Twelve magnet rods at 9 mm pitch dip into closed plastic sleeves, and this piece joins each magnet to the bar above. The bar is 7.9 mm thick with a 3.1 mm bore. The magnet, 3 mm across and 30 mm long, must end 57.5 mm below the bar's underside. At the bottom of the stroke the sleeve's mouth lies 12.5 mm below the bar; its bore is 5.8 mm there and narrows evenly to 4 mm at 45.6 mm depth. On the way the rod passes a slot 6 mm wide. If one rod catches a sleeve's rim it may take 25 N end on. It is wiped with 70% ethanol. With twelve in each instrument, 12,000 are needed a year.

The shank is a small round part needed by the thousand, so it is turned from drawn rod. Stainless 430 bears ethanol and is magnetic, so the magnet pulls itself home in its socket while the adhesive sets.

At the top a 3 mm spigot, 7.5 mm long, is bonded into the bar's 3.1 mm bore; the shoulder below it sets the height. At the other end a 3.1 mm socket takes the magnet 6 mm deep. The 0.1 mm play at both joints lets a jig hold all the tips in line during bonding.

The body is 33.5 mm long: 57.5 less the 24 mm of magnet that shows. Its diameter is 4.2 mm. That leaves a 0.55 mm wall round the magnet, where 25 N makes only 4 MPa. The body reaches 21 mm into the sleeve, where the bore is still 5 mm, so it clears by almost 0.4 mm all round. Only the slimmer magnet goes on into the narrow end.

CAD program (build123d, mm):

```python
"""Rod shank."""

from build123d import *

ROD_L, SHANK_D, SPIGOT, MAGNET, MAGNET_SUNK, GLUE_BORE = 57.5, 4.2, (3, 7.5), (3, 30), 6, 3.1  # the rods are bonded in a jig that holds their tips in line


def turned(*profile):
    """A round body from its corners (radius, z)."""
    with BuildPart() as body:
        with BuildSketch(Plane.XZ):
            with BuildLine():
                Polyline(*profile, close=True)
            make_face()
        revolve(axis=Axis.Z)
    return body.part


SHANK_L = ROD_L - MAGNET[1] + MAGNET_SUNK
SHANK = [(0, SPIGOT[1]), (SPIGOT[0] / 2, SPIGOT[1]), (SPIGOT[0] / 2, 0), (SHANK_D / 2, 0), (SHANK_D / 2, -SHANK_L), (GLUE_BORE / 2, -SHANK_L), (GLUE_BORE / 2, MAGNET_SUNK - SHANK_L), (0, MAGNET_SUNK - SHANK_L)]

result = turned(*SHANK)
```
